A sliding tray in the cell carries a stack of circuit boards out to the operator. Along each side it needs a rail that joins the floor, the cross bearers and the front. Distances are from the rail's front end, heights from its mid-height.

- A block carrying the front plate meets the front end, with two M8 screws along the rail, 15 mm above and below.
- Three cross bearers hang below on M6 screws from underneath, 133, 313 and 575 mm back; the rear two carry the tray.
- The floor lies 30 mm up, with M6 screws 53 and 553 mm back. It ends 608 mm back.
- One rail also carries a small sensor flag on its outer side, set to position with one M6 screw.

The stack weighs 300 N, half on each rail, centred 183 mm back. 240 a year. Keep it light.

M6 screws come from above, below and the side, and the flag must be adjustable. Slotted aluminium profile takes all of them with slot nuts and no drilling.

A 30 x 60 mm section, upright, brings the floor 30 mm above the middle and has its two cores where the front block's screws arrive. They have the core size of M8, so the front end is tapped 22 mm deep. The rear end carries nothing and stays as sawn.

The rail is 608 mm long, as far as the floor goes. That leaves 33 mm behind the last bearer's screw.

Load doesn't decide the section: 150 N, centred 130 mm ahead of the second bearer, bends it with 20 N m. The height and the screws do. Having no side of its own, one rail fits all four places, and it is anodised, as such profile is sold, against scratches and smears; the boards lie on the floor, not on the rail.

CAD program (build123d, mm):

```python
"""Tray rail. Origin: the middle of its length and section; the front end lies at x = 304, and z is up."""

from functools import cache
from build123d import *

CELL = 30
SLOT = 8.2
SLOT_LIP = 2.1
CORE = 6.8
PROFILE_CORNER = 2
TRAY_RAIL = 608
DOWN = (Align.CENTER, Align.CENTER, Align.MAX)


def spot(at, way, x=None):
    """A place at a point, with its z along way."""
    return Location(Plane(at, x_dir=x, z_dir=way))


def both(half):
    return -half, half


def hole(d, places, depth):
    """Plain holes, down from each place."""
    with Locations(*places):
        Cylinder(d / 2, depth, align=DOWN, mode=Mode.SUBTRACT)


def profile(length, cell=CELL, cells=1):
    """Slotted profile along x, one cell wide and one or two high."""
    half, wide, floor = cell / 2, 0.275 * cell, 0.2 * cell
    side = [(SLOT / 2, half), (SLOT / 2, half - SLOT_LIP), (wide, half - SLOT_LIP), (wide, wide + 1.55), (floor - 1.55, floor)]
    cores = [(0, cell * (k - (cells - 1) / 2)) for k in range(cells)]
    with BuildSketch() as section:
        RectangleRounded(cell, cells * cell, PROFILE_CORNER)
        for k, core in enumerate(cores):
            with Locations(core):
                Circle(CORE / 2, mode=Mode.SUBTRACT)
                for turn in (90, 270, *[180] * (k == 0), *[0] * (k == cells - 1)):
                    Polygon(*[(-x, y) for x, y in side], *side[::-1], align=None, rotation=turn, mode=Mode.SUBTRACT)
        if cells == 2:
            quarter = [(half - SLOT_LIP, half - wide - 2), (wide + 0.7, half - wide - 2), (floor - 1.5, half - floor + 0.2)]
            upper = quarter + [(-x, y) for x, y in quarter[::-1]]
            Polygon(*upper, *[(-x, -y) for x, y in upper], align=None, mode=Mode.SUBTRACT)
        if cell > CELL:
            with GridLocations(cell - 8.2, cell - 8.2, 2, 2):
                Circle(2.2, mode=Mode.SUBTRACT)
    extrude(Plane.YZ * section.sketch, amount=length / 2, both=True)


def core_threads(length, ends, heights=(0,)):
    hole(8, [spot((s * length / 2, 0, z), (s, 0, 0)) for s in ends for z in heights], 22)


@cache
def make_tray_rail():
    with BuildPart() as rail:
        profile(TRAY_RAIL, cells=2)
        core_threads(TRAY_RAIL, [1], both(CELL / 2))
    return rail.part


result = make_tray_rail()
```
